Two battery modules of 46 kg slide into a steel tray from opposite sides of an off-road vehicle and are bolted down only at their outer ends; something must hold their inner ends without tools or reach. Distances run from the tray's middle line and floor: each module has a toe 250 mm wide whose nose stands 18 mm out and 4 high, then slopes up at 45 degrees to 14 mm high at 28 mm out. The module cases begin 36 mm out, and handles pass 88 mm above the floor. In a jolt each inner end can lift with 450 N. It lives in a damp bay, and ten are made a year.

The sloping toes suggest the answer: a fixed wing over each one, at the same 45 degrees, so that pushing the module home wedges it down. No latch or bolt is needed where nobody can reach.

One strip serves both modules. It is 3 mm S235, laser-cut, with a 28 mm base welded to the tray floor and a wing bent up on each side. The wings' undersides start 14 mm from the middle and reach 32, so they cover the whole slope of the toe and stop 4 mm short of the cases. At 276 mm long, the strip overlaps the toe by 13 mm at each end.

A lift of 450 N presses on the slope with about 640 N. Even at the far end of the contact, 20 mm from the bend, that is only 34 MPa.

The part in build123d (millimetres):

```python
"""Battery keeper. The toe of each module wedges under one of its wings."""

from itertools import pairwise
from math import radians, sin, tan
from build123d import *

DECK_T = 3
BATTERY_POSTS = 276
TOE_Y = 14
Z = Vector(0, 0, 1)


def rounded(points, closed=True):
    """Lines and arcs through corners (x, y) or (x, y, radius); in space (x, y, z, radius)."""
    spots = [Vector(*p[:3]) if len(p) > 3 else Vector(*p[:2]) for p in points]
    edges, ends = [], []
    for k, (p, at) in enumerate(zip(points, spots)):
        r = p[-1] if len(p) > 2 and (closed or 0 < k < len(points) - 1) else 0
        if r:
            a, b = (spots[k - 1] - at).normalized(), (spots[(k + 1) % len(spots)] - at).normalized()
            half = radians(a.get_angle(b)) / 2
            ends.append((at + a * (r / tan(half)), at + (a + b).normalized() * (r / sin(half) - r), at + b * (r / tan(half))))
        else:
            ends.append((at,))
    for here, there in pairwise(ends + ends[:closed]):
        edges += [Edge.make_three_point_arc(*here)] if len(here) > 1 else []
        edges += [Edge.make_line(here[-1], there[0])] if (here[-1] - there[0]).length > 1e-4 else []
    return Wire(edges)


def plate(points, lo, hi, plane=Plane.XY, mode=Mode.ADD):
    """An outline on a plane, extruded from lo to hi along the plane's normal."""
    with BuildSketch(plane.offset(lo)) as outline:
        add(Face(rounded(points)))
    extrude(outline.sketch, amount=hi - lo, dir=plane.z_dir, mode=mode)


def span(size, middle=0):
    return middle - size / 2, middle + size / 2


def folded(points, t, r):
    """The section of a bent sheet that lies to the left of a run of corners, with inside radius r."""
    spots = [Vector(p) for p in points]
    ways = [(b - a).normalized() for a, b in pairwise(spots)]
    near, far = [], []
    for at, a, b in zip(spots, ways[:1] + ways, ways + ways[-1:]):
        turn, off = a.cross(b).Z, Z.cross(a + b) * (t / (1 + a.dot(b)))
        radii = (0, 0) if abs(turn) < 1e-6 else (r + t, r) if turn > 0 else (r, r + t)
        near.append((at.X, at.Y, radii[0]))
        far.append((at.X + off.X, at.Y + off.Y, radii[1]))
    return near + far[::-1]


with BuildPart() as keeper:
    plate(folded([(-TOE_Y - 18, 18), (-TOE_Y, 0), (TOE_Y, 0), (TOE_Y + 18, 18)], DECK_T, 4), *span(BATTERY_POSTS), Plane.YZ)

result = keeper.part
```
